Cables leave a drone's rear electronics bay at both ends, and one pattern of seal must close either end against rain and spray while letting them through. Taking the inside of the bay's back wall at mid-height as datum, the metal channel is 58.5 mm high there and 60.2 at its lips, 64 mm out; a plastic cover continues from the lips, 70 mm high inside, to 105.5 mm out. The runs pass at these distances out and down from the datum, a minus meaning up: a 15 mm bundle at (40, 17), a 13 mm bundle at (31, −5), 3 mm leads at (40, −24) and (54, −22), and one of 4.4 mm, or 6 at the left end, at (90, 10). The cables are already plugged in when it is fitted, and 100,000 are used a year.

Rigid grommets would need five sizes and a split wall. A soft wall does it in one piece: 6 mm closed-cell EPDM foam, cut on a steel-rule die and glued into the channel by its edges, since its faces touch nothing. Closed cells do not soak up water.

The outline follows channel and cover but is about 1.5 mm larger on every side, so the foam is squeezed all round and takes up the scatter of casting and cover. It steps outward at the lips, from 63 to 73 mm high, because the cover is roomier than the channel.

Holes are cut to the nominal size of each run: 15, 13, 4.4 and two of 3 mm. The foam stretches over the 6 mm lead, which lets one pattern serve both ends. Knife slits lead to the holes, so the wall slips over cables that are already connected; with closed holes it could not be fitted. The die cuts them in the same stroke. The wall goes in from the channel's open side, so they run from the holes to the edge that meets the back wall, the one from (54, −22) by way of the hole at (40, −24). Only the hole at (90, 10) is slit to the outer edge, and its lead is laid in last. Foam closes round a bundle but not between its wires, where roughly a quarter of the section is open to spray. Both thick bundles are therefore filled with neutral-cure silicone sealant where the wall grips them, worked in between the wires just before the wall goes on. It takes about two days to harden through, and a wire that is replaced later has to be cut out of it. The slits are then the likeliest leak, and I would spray-test them first.

The model, in CadQuery:

```python
"""Channel seal. The inside of the bay's back wall is at X = 24, and out is toward -X; Y runs down from mid-height. The knife slits let it slip over connected cables."""

import cadquery as cq

WEB_Y = 27
WEB = 3
LIP_Y = -40
FRAME_IN = 29.2
CHANNEL_HOLES = {"arm": (-16, 17.3, 15), "trunk": (-7, -5, 13), "lock": (-16, -23.7, 3), "mast": (-30, -22, 3), "lead": (-66, 10, 4.4)}  # x, y, diameter
NOSE_WALL = 2.5
FOAM_T = 6
FOAM_PRESS = 1.5
SLIT = 0.1  # drawn width; the knife takes no foam away

REAR_COVER_Y = (-20, -84)
half = [
    (WEB_Y - WEB + FOAM_PRESS, FRAME_IN + FOAM_PRESS),
    (LIP_Y + FOAM_PRESS, FRAME_IN + 0.9 + FOAM_PRESS),
    (LIP_Y + FOAM_PRESS, 35.1 + FOAM_PRESS),
    (REAR_COVER_Y[1] + NOSE_WALL - FOAM_PRESS, 34.6 + FOAM_PRESS),
]
CHANNEL_SEAL = half + [(x, -y) for x, y in half[::-1]]
holes = CHANNEL_HOLES.values()  # silicone sealant fills the arm's and the trunk's bundles where these grip them
arm, trunk, lock, mast, lead = [(x, y) for x, y, _ in holes]
slits = [(hole, (WEB_Y, hole[1])) for hole in (arm, trunk, lock)]  # to the edge that meets the back wall
slits += [(mast, lock), (lead, (REAR_COVER_Y[1], lead[1]))]  # by way of the lock's hole, and to the outer edge

wall = (
    cq.Workplane("XY")
    .polyline(CHANNEL_SEAL)
    .close()
    .extrude(FOAM_T)
    .edges("|Z and >X")
    .fillet(1)
    .edges("|Z and <X")
    .fillet(2)
)
for x, y, d in holes:
    wall = wall.cut(cq.Workplane("XY").center(x, y).circle(d / 2).extrude(FOAM_T))
for (x0, y0), (x1, y1) in slits:
    wall = wall.cut(
        cq.Workplane("XY")
        .polyline([(x0, y0 - SLIT / 2), (x1, y1 - SLIT / 2), (x1, y1 + SLIT / 2), (x0, y0 + SLIT / 2)])
        .close()
        .extrude(FOAM_T)
    )

result = wall
```
